Design the rear cover of a robot's oil-filled gear case, 400 a year. Its datum is the hollow output shaft's axis on the joint face. Seen from inside the case, the opening reaches 277 mm to the left of it, 149 mm to the right, 149 mm up and 155 mm down. The shaft passes through with a 110 mm seal track, 23 to 35 mm outside the joint, and is 120 mm thick up to there; its 155 mm lock nut stands 21 mm out of the case. An intermediate shaft, 142 mm left and 68 mm down, ends in a bush of 55 mm with a 73 mm rim; the bush's back lies 20 mm outside the joint, and it brings about 7 kN across the shaft. A 4 mm pin under the rim, 32.5 mm from the bush's middle on the side away from the output shaft, keeps the bush from turning. A loose rubber-like block orbits the axis at radii of 80 to 118 mm, stands 20 mm out of the case, and must be caught at the top against 1,400 N m. A cable bracket and a socket plate are also fixed here.

The cover is a bearing housing as much as a lid, so it is ductile iron, sand-cast and machined, and lies metal on metal with sealant. A soft gasket would let the gear shaft's bearing move. Two dowels, reamed together with the case, keep the bush's seat in line, and 13 M8 screws follow the rim.

The plate is 14 mm thick and thickens only where something sits. An 88 mm boss takes the bush, with 7 mm of iron behind it. The middle boss is 44 mm high: 24 mm for the nut's room, then the 110 x 130 x 12 seal.

The orbiting block runs in a groove that joins the nut's room and reaches out to 248 mm diameter, 21 mm deep. A 15° lug is left standing in it at the top. The block's ends reach from 86 to 118 mm, so it pushes at 102 mm with 1,400 / 0.102 = 13.7 kN, which shears the lug's 1,154 mm² root at 12 MPa. Two threaded holes take oil plugs.

The model, in CadQuery:

```python
"""Elbow cover. The origin is the output shaft's axis on the joint face; z points out of the case, y down, and x to the right as seen from inside."""

import math
import cadquery as cq

SIDES = (1, -1)


def polar(radius, angle):
    return radius * math.cos(math.radians(angle)), radius * math.sin(math.radians(angle))


def oblong(x0, x1, y0, y1, radius=0):
    return [(x0, y0, radius), (x1, y0, radius), (x1, y1, radius), (x0, y1, radius)]


class Screws:
    """A set of screws. Each place lies on the mouth of the tapped hole, z toward the head, which bears grip above it."""

    def __init__(self, places, d, length, grip):
        self.places, self.d, self.length, self.grip = places, d, length, grip

    @property
    def depth(self):
        return self.length - self.grip + max(2, math.ceil(1.5 * PITCH[self.d]))


class Dowels:
    """Pins that locate one piece on another. Each place lies on the joint face, at half the pin's length."""

    def __init__(self, places, d, length):
        self.places, self.d, self.length = places, d, length

    @property
    def depth(self):
        return self.length / 2 + 2


class Ring:
    """A bearing, seal, nut, bush or circlip."""

    def __init__(self, bore, outer, width):
        self.bore, self.outer, self.width = bore, outer, width


class Gear:
    def __init__(self, module, teeth):
        self.module, self.teeth = module, teeth


def centres(a, b):
    return a.module * (a.teeth + b.teeth) / 2


DRAFT = 1.5
LEAD_IN = 0.8
SHEET = 3
PITCH = {6: 1, 8: 1.25, 14: 1.5}
CLEARANCE = {6: 6.6, 8: 9}
COUNTERBORE = {6: 11, 8: 15}
DOWEL_PLAY = 0.02
CASE = [(168, -72, 50), (168, 72, 50), (72, 168, 40), (-80, 168, 30), (-185, 92, 40), (-268, 86, 24), (-298, 48, 24), (-298, -66, 40), (-200, -172, 100), (72, -174, 50)]  # to the right and up from the output shaft's axis
LAY_BEARING = Ring(25, 47, 15)
LAY_SHIM = Ring(41, 46.8, 1)
ECCENTRIC = 0.1
LAY_SEAT = 55
LAY_RECESS = 74
BUSH_BOTTOM = 4
BUSH_NECK = 13
TUBE_GEAR, LAY_PINION_4, WHEEL_4, PINION_4 = Gear(2.5, 111), Gear(2.5, 15), Gear(1.5, 112), Gear(1.5, 16)
MOTOR_4_Y = -210
LAY_4_ANGLE = 180 - math.degrees(math.acos((centres(TUBE_GEAR, LAY_PINION_4) ** 2 + MOTOR_4_Y ** 2 - centres(WHEEL_4, PINION_4) ** 2) / (-2 * MOTOR_4_Y * centres(TUBE_GEAR, LAY_PINION_4))))
LAY_4 = polar(centres(TUBE_GEAR, LAY_PINION_4), LAY_4_ANGLE)
COVER_4_BUSH = cq.Vector(*LAY_4) + cq.Vector(*polar(ECCENTRIC, LAY_4_ANGLE - 90))
COVER_4_PIN = Dowels([COVER_4_BUSH + cq.Vector(*polar(65 / 2, LAY_4_ANGLE))], 4, 8)  # in the elbow cover it stands on the side away from the buffer's groove
REAR_SEAL = Ring(110, 130, 12)
COVER_4, COVER_4_THICK, COVER_4_BOSS, NUT_ROOM = [(x, -y, r) for x, y, r in reversed(CASE)], 14, 44, Ring(0, 162, 24)
COVER_4_SCREWS = Screws([(y, -z) for y, z in [(158, -45), (158, 45), (112, 112), (45, 159), (-55, 159), (-130, 119), (-235, 78), (-287, 10), (-249, -105), (-170, -162), (-55, -165), (50, -165), (115, -112)]], 8, 25, 11)
COVER_4_PLUGS, PLUG_FACE = Screws([(-108, -106), (-85, 130)], 14, 12, 0), 22
COVER_4_DOWELS = Dowels([(158.5, 0), (-287.5, 30)], 8, 24)
ROLL_GROOVE, ROLL_GROOVE_CORNER, ROLL_LUG_ARC, ROLL_GROOVE_BOSS = Ring(156, 248, 21), 5, 15, Ring(0, 272, 33)
SOCKET_PLATE_AT = cq.Location((0, 0, 41), (0, 0, 1), 45)
SOCKET_PAD = oblong(85, 142, -36, 36, 8)
SOCKET_PLATE_SCREWS = Screws([(SOCKET_PLATE_AT * cq.Location((122, s * 20, 0))).toTuple()[0] for s in SIDES], 6, 12, SHEET)
BRACKET_SCREWS = Screws([(s * 12, -(64 + 12), COVER_4_BOSS) for s in SIDES], 6, 12, SHEET)


def outline(points, z=0):
    """A closed wire through corners (x, y, radius)."""
    corners = [cq.Vector(x, y) for x, y, _ in points]
    arcs = []
    for k, (_, _, radius) in enumerate(points):
        here = corners[k]
        a, b = (corners[k - 1] - here).normalized(), (corners[(k + 1) % len(points)] - here).normalized()
        half = a.getAngle(b) / 2
        back = radius / math.tan(half)
        arcs.append((here + a * back, here + (a + b).normalized() * (radius / math.sin(half) - radius), here + b * back))
    wire = cq.Workplane("XY", origin=(0, 0, z)).moveTo(arcs[0][0].x, arcs[0][0].y)
    for k, (start, middle, end) in enumerate(arcs):
        if k:
            wire = wire.lineTo(start.x, start.y)
        wire = wire.threePointArc((middle.x, middle.y), (end.x, end.y))
    return wire.close()


def spin(section):
    """Revolves a section (radius, z) about z."""
    return cq.Workplane("XZ").polyline(section).close().revolve(360, (0, 0, 0), (0, 1, 0))


def rounds(places, diameter, z0, z1):
    """A plain cylinder at each place."""
    return cq.Workplane("XY", origin=(0, 0, z0)).pushPoints(places).circle(diameter / 2).extrude(z1 - z0)


def boss(diameter, height, edge=4):
    """A cast boss with draft; diameter holds at its top."""
    cone = cq.Solid.makeCone(diameter / 2 + height * math.tan(math.radians(DRAFT)), diameter / 2, height)
    return cq.Workplane(obj=cone).faces(">Z").edges().fillet(edge)


def pad(points, z, height, edge):
    """A cast pad: the outline rises with draft to a rounded edge."""
    return outline(points, z).extrude(height, taper=DRAFT).faces(">Z").edges().fillet(edge)


def tapped(part, screws):
    """Blind tapped holes, drilled three pitches deeper."""
    r, core = screws.d / 2, (screws.d - PITCH[screws.d]) / 2
    floor = screws.depth + 3 * PITCH[screws.d]
    hole = spin([(0, 0), (r, 0), (r, -screws.depth), (core, -screws.depth), (core, -floor), (0, -floor - core * math.tan(math.radians(20)))])
    for place in screws.places:
        part = part.cut(hole.translate(place))
    return part


def elbow_cover_skin():
    return (
        pad(COVER_4, -3, COVER_4_THICK + 3, 4)
        .union(boss(190, COVER_4_BOSS + 3, 8))
        .union(boss(88, 27, 8).translate((*LAY_4, 0)))
        .union(boss(ROLL_GROOVE_BOSS.outer, ROLL_GROOVE_BOSS.width, 8))
        .union(pad(SOCKET_PAD, 0, 41, 3).rotate((0, 0, 0), (0, 0, 1), 45))
    )


def bush_seat():
    """The seat of an eccentric bush, with the recess for its rim and the hole for its pin."""
    depth = LAY_BEARING.width + BUSH_BOTTOM + LAY_SHIM.width
    rim, r = depth - (BUSH_NECK - 0.5), LAY_SEAT / 2
    bore = spin([(0, 0), (LAY_RECESS / 2, 0), (LAY_RECESS / 2, rim), (r + LEAD_IN, rim), (r, rim + LEAD_IN), (r, depth), (0, depth)])
    d, end = COVER_4_PIN.d, rim + COVER_4_PIN.depth
    pin = spin([(0, rim), (d / 2, rim), (d / 2, end), (0, end + d / 2 * math.tan(math.radians(31)))])
    return bore.translate(COVER_4_BUSH), pin.translate(COVER_4_PIN.places[0])


def roll_groove():
    """The groove for the buffer, which is the orbiting block; a lug stays on -y, at the top."""
    inner, outer = ROLL_GROOVE.bore / 2, ROLL_GROOVE.outer / 2
    right, left = -90 + ROLL_LUG_ARC / 2, -90 - ROLL_LUG_ARC / 2
    return (
        cq.Workplane("XY")
        .moveTo(*polar(outer, right))
        .threePointArc((0, outer), polar(outer, left))
        .lineTo(*polar(inner, left))
        .threePointArc((0, inner), polar(inner, right))
        .close()
        .extrude(ROLL_GROOVE.width)
        .edges("|Z")
        .fillet(ROLL_GROOVE_CORNER)
    )


CENTRE = [(0, 0)]
part = elbow_cover_skin()
part = part.cut(rounds(CENTRE, 700, -20, 0))
part = part.cut(rounds(CENTRE, 200, COVER_4_BOSS, COVER_4_BOSS + 20))
part = part.cut(rounds(CENTRE, NUT_ROOM.outer, 0, NUT_ROOM.width))
part = part.cut(rounds(CENTRE, REAR_SEAL.bore + 6, 0, COVER_4_BOSS))

# the seal's seat, with a lead-in
r, floor = REAR_SEAL.outer / 2, COVER_4_BOSS - REAR_SEAL.width - 4
part = part.cut(spin([(0, COVER_4_BOSS), (r + LEAD_IN, COVER_4_BOSS), (r, COVER_4_BOSS - LEAD_IN), (r, floor), (0, floor)]))

for tool in bush_seat():
    part = part.cut(tool)
part = part.cut(roll_groove())
part = tapped(part, SOCKET_PLATE_SCREWS)

# clearance holes, counterbored above the heads' seat
part = part.cut(rounds(COVER_4_SCREWS.places, CLEARANCE[COVER_4_SCREWS.d], 0, COVER_4_SCREWS.grip))
part = part.cut(rounds(COVER_4_SCREWS.places, COUNTERBORE[COVER_4_SCREWS.d], COVER_4_SCREWS.grip, COVER_4_SCREWS.grip + 10))

part = part.cut(rounds(COVER_4_DOWELS.places, COVER_4_DOWELS.d + DOWEL_PLAY, 0, COVER_4_THICK))
part = part.cut(rounds(COVER_4_PLUGS.places, PLUG_FACE, COVER_4_THICK - 1, COVER_4_THICK + 1))
part = part.cut(rounds(COVER_4_PLUGS.places, COVER_4_PLUGS.d, -1, COVER_4_THICK - 1))
part = tapped(part, BRACKET_SCREWS)

result = part
```
